Carries a robot's battery switch and charging socket where an operator can reach them through the open side. Datum: the underside of the frame rail, at the panel's middle; sizes run along the rail and up.

- The panel lies against the inner face of the rail, which is 40 mm high. The rail has holes for 4 mm rivets at ±40 mm, 12 and 32 mm up.
- Switch: centre at -16, 64 mm. Its neck is 24 mm across, with M5 screws 26 mm to each side. Its 38 mm body lies behind the panel.
- Socket: M8 x 1 thread, centre at 38, 64 mm.
- The floor is at 0 and the deck at 109 mm.
- Hand force on switch or plug: 50 N inward.
- Ten a year, outdoors.

Everything here lies in one plane, so a flat plate is enough. It is riveted to the rail and stands up behind it, with both controls above the rail's top edge. An inward push pulls the plate away from the rail, so the upper rivets hold it: 50 N at 32 mm above them gives 1.6 N m. Across 110 mm of 2 mm sheet, less two rivet holes, that is 24 MPa, so no fold or rib is needed.

The plate is 110 mm wide, which leaves 15 mm from each rivet to the edge. It runs from 4 mm above the floor to 90 mm, well under the deck. The corners have a 3 mm radius for the operator's hands.

5052-H32 stands up to weather unpainted. The laser cuts outline and holes in one go: 25 mm for the switch's neck, 5.5 mm for its screws, 8.4 mm for the socket and 4.2 mm for the rivets.

CAD program (FreeCAD, mm):

```python
"""Switch panel, drawn lying flat: x runs along the rail, y up. Riveted to the inside of the right rail; key and socket are reached through the open flank."""

import FreeCAD as App
import Part
from FreeCAD import Vector

SHEET = 2
CORNER_R = 3
RIVET_HOLE = 4.2
CLEAR = {3: 3.4, 4: 4.5, 5: 5.5, 6: 6.6, 8: 9}   # clearance holes
PANEL_W = 110
PANEL_BOTTOM = 4
PANEL_TOP = 90
ISOLATOR_AT = (-16, 64)
ISOLATOR_D = 24
ISOLATOR_SCREW = 52
JACK_AT = (38, 64)


def grid(pitches, at=(0, 0)):
    return [(at[0] + x * pitches[0] / 2, at[1] + y * pitches[1] / 2) for x in (-1, 1) for y in (-1, 1)]


def pair(at, pitch):
    return [(at[0] - pitch / 2, at[1]), (at[0] + pitch / 2, at[1])]


PANEL_RIVETS = grid((80, 20), (0, 22))
PANEL_CUTS = [("isolator", ISOLATOR_D + 1, [ISOLATOR_AT]), ("its screws", CLEAR[5], pair(ISOLATOR_AT, ISOLATOR_SCREW)),
              ("charge socket", 8.4, [JACK_AT]), ("rivets", RIVET_HOLE, PANEL_RIVETS)]

panel = Part.makeBox(PANEL_W, PANEL_TOP - PANEL_BOTTOM, SHEET, Vector(-PANEL_W / 2, PANEL_BOTTOM, 0))
corners = [e for e in panel.Edges if abs(e.BoundBox.ZLength - SHEET) < 0.01]
panel = panel.makeFillet(CORNER_R, corners)
for _, d, holes in PANEL_CUTS:
    for x, y in holes:
        panel = panel.cut(Part.makeCylinder(d / 2, SHEET + 2, Vector(x, y, -1)))

result = panel
Part.show(result)
```
